- Carries the left drive wheel's gearmotor and lets the wheel follow the floor. One per robot, 400 a year.
- Datum: the pivot axis, at the bush flange that the part runs against; x outward, y rearward, z up.
- Pivot: a 10 mm shoulder screw with M8 thread; 7.8 mm of its shoulder stands past the flange.
- Gearmotor: axis at y 63, z 25; 52 mm body, front face at x 20, pilot 28, four M5 on a 40 circle. The wheel starts at x 28.5.
- Spring: 20 mm coil, foot at x 12.5, y 13, z 17.5, pressing down with 130 N.
- Stops: a 10 mm post at x 12.5, y 108, with rubber rings whose facing sides lie at z -9.5 and 21.8. The swing is 9° down and 2° up.
- Worst load: 216 N up at the tyre, x 45, and 9 N m about the axle.

Pivot, gearbox seat and spring seat must stay in line under load, so the arm is milled from 6061-T6 aluminium, 25 mm thick. That fits between the flange and the wheel.

Seen from the side it is a wedge. Its lower flank is cut to lie flat on the lower ring at 9° down, its upper flank on the upper ring at 2° up. The rubber is then pressed over its face, not by an edge.

A boss of 31 mm radius surrounds the gearbox, which enters a 53 mm pocket 20 mm deep. This leaves a 4.5 mm ring and a 5 mm wall with the 28 mm pilot bore and four screw holes. Sinking the gearbox in keeps the wheel's overhang short. 7 mm fillets join boss and wedge.

The pivot hole is 10 mm for 7.8 mm and then M8, so the screw's shoulder locates the arm and not its thread. A 21 mm pocket keeps the spring's foot in place. The post passes a 15 mm hole, with room for the swing.

CAD program (build123d, mm):

```python
"""Left arm, as it lies in the robot: z = 0 is the floor, outward is -x, and the brief's datum lies at x -143, y -63, z 37.5."""

import math
from build123d import *

WALL = 3  # of the robot's bumper, not of this arm; it enters the height of the stops' post
SIDES = (-1, 1)
ON = (Align.CENTER, Align.CENTER, Align.MIN)
UNDER = (Align.CENTER, Align.CENTER, Align.MAX)
BUSH_BORE = 10  # shaft diameter of a flanged plain bush; pressed in, it has 0.04 of play
BUSH_T = 1  # flange thickness
CLEAR = {2: 2.4, 2.5: 2.9, 3: 3.4, 4: 4.5, 5: 5.5, 6: 6.6}  # ISO 273 holes for screws
SKIRT_TOP = 100
PLATE_Z, PLATE_T = 20, 5
PLATE_TOP = PLATE_Z + PLATE_T
SHOULDER_L = 30
CARRIER_PLAY = 0.3
FOOT_TOP, CARRIER_T = PLATE_TOP + PLATE_T, 5
RUNNER_H = SHOULDER_L - CARRIER_PLAY - CARRIER_T
CARRIER_Z = FOOT_TOP + RUNNER_H
CARRIER_TOP = CARRIER_Z + CARRIER_T
SHORT_POST = SKIRT_TOP - WALL - CARRIER_TOP
WHEEL_D = 125
AXLE_Z = WHEEL_D / 2
PILOT_D = 28
MOTOR_CIRCLE = 40
ARM_X, ARM_T, ARM_WALL, ARM_BOSS_R, ARM_POCKET_D, ARM_TAIL_Y, ARM_ROUND, ARM_BLEND = 143, 25, 5, 31, 53, 57, 3, 7
ARM_DROOP, ARM_BUMP = 9, 2  # degrees: the wheel drops 10 into a hollow, and props the robot as soon as it leans
ARM_MIDDLE, MOTOR_X = ARM_X + ARM_T / 2, ARM_X + ARM_T - ARM_WALL
BLOCK_W = 30
BLOCK_H = 25
BLOCK_NOSE = 10
PIVOT_Y = -63
PIVOT_Z = PLATE_TOP + BLOCK_H / 2
PIVOT_L = 40
PIVOT_PLAY = 0.2
PIVOT_SUNK = PIVOT_L - BLOCK_W - 2 * BUSH_T - PIVOT_PLAY  # the pin's shoulder in the arm
BUFFER_Y = 45
BUFFER_T = 3
BUFFER_HOLE = 15
BUFFER_TOP = PLATE_TOP + SHORT_POST
SPRING_Y = -50
SPRING_Z = 55
SPRING_POCKET_D = 21


def square_of(pitch, x=0, y=0):
    return [(x + a * pitch / 2, y + b * pitch / 2) for a in SIDES for b in SIDES]


EDGE = 0.5  # chamfer on turned and milled edges


def on_axle(side, x):
    """A place on the wheel's axis: z points outward and x up."""
    return Plane((side * x, 0, AXLE_Z), (0, 0, 1), (side, 0, 0)).location


MOTOR_SCREWS = square_of(MOTOR_CIRCLE * math.sqrt(0.5))


def on_arm(y, z, turn):
    """The point of an arm that comes to y and z when the arm has swung up by turn."""
    return Vector(PIVOT_Y, PIVOT_Z) + Vector(y - PIVOT_Y, z - PIVOT_Z).rotate(Axis.Z, -turn)


def make_right_arm():
    """A wedge with a boss round the gearbox; at each end of its swing one flank of the wedge lies flat on a rubber ring."""
    nose, low, high = PIVOT_Y - BLOCK_NOSE, PLATE_TOP + BUFFER_T, BUFFER_TOP - BUFFER_T
    with BuildPart() as arm:
        with BuildSketch(Plane.YZ.offset(ARM_X)) as outline:
            Polygon(on_arm(nose, low, -ARM_DROOP), on_arm(ARM_TAIL_Y, low, -ARM_DROOP), on_arm(ARM_TAIL_Y, high, ARM_BUMP), on_arm(nose, high, ARM_BUMP), align=None)
            fillet(outline.vertices(), ARM_ROUND)
            with Locations((0, AXLE_Z)):
                Circle(ARM_BOSS_R)
            fillet(outline.vertices().filter_by(lambda v: abs(v.X) < ARM_BOSS_R - 0.01), ARM_BLEND)
        extrude(amount=ARM_T)
        with Locations(on_axle(1, MOTOR_X)):
            Cylinder(ARM_POCKET_D / 2, ARM_T, align=UNDER, mode=Mode.SUBTRACT)
            with Locations(*MOTOR_SCREWS):
                Cylinder(CLEAR[5] / 2, ARM_WALL, align=ON, mode=Mode.SUBTRACT)
        with Locations(on_axle(1, MOTOR_X) * Rot(180, 0, 0)):
            CounterSinkHole(PILOT_D / 2, PILOT_D / 2 + EDGE, counter_sink_angle=90)
        with Locations(Location((ARM_X, PIVOT_Y, PIVOT_Z), (0, -90, 0))):
            CounterSinkHole(BUSH_BORE / 2, BUSH_BORE / 2 + EDGE, PIVOT_SUNK, 90)
            Hole(8 / 2)
        with Locations((ARM_MIDDLE, SPRING_Y, SPRING_Z)):
            Cylinder(SPRING_POCKET_D / 2, ARM_T, align=ON, mode=Mode.SUBTRACT)
        with Locations((ARM_MIDDLE, BUFFER_Y)):
            Cylinder(BUFFER_HOLE / 2, AXLE_Z, align=ON, mode=Mode.SUBTRACT)
    return arm.part


result = mirror(make_right_arm(), Plane.YZ)
```
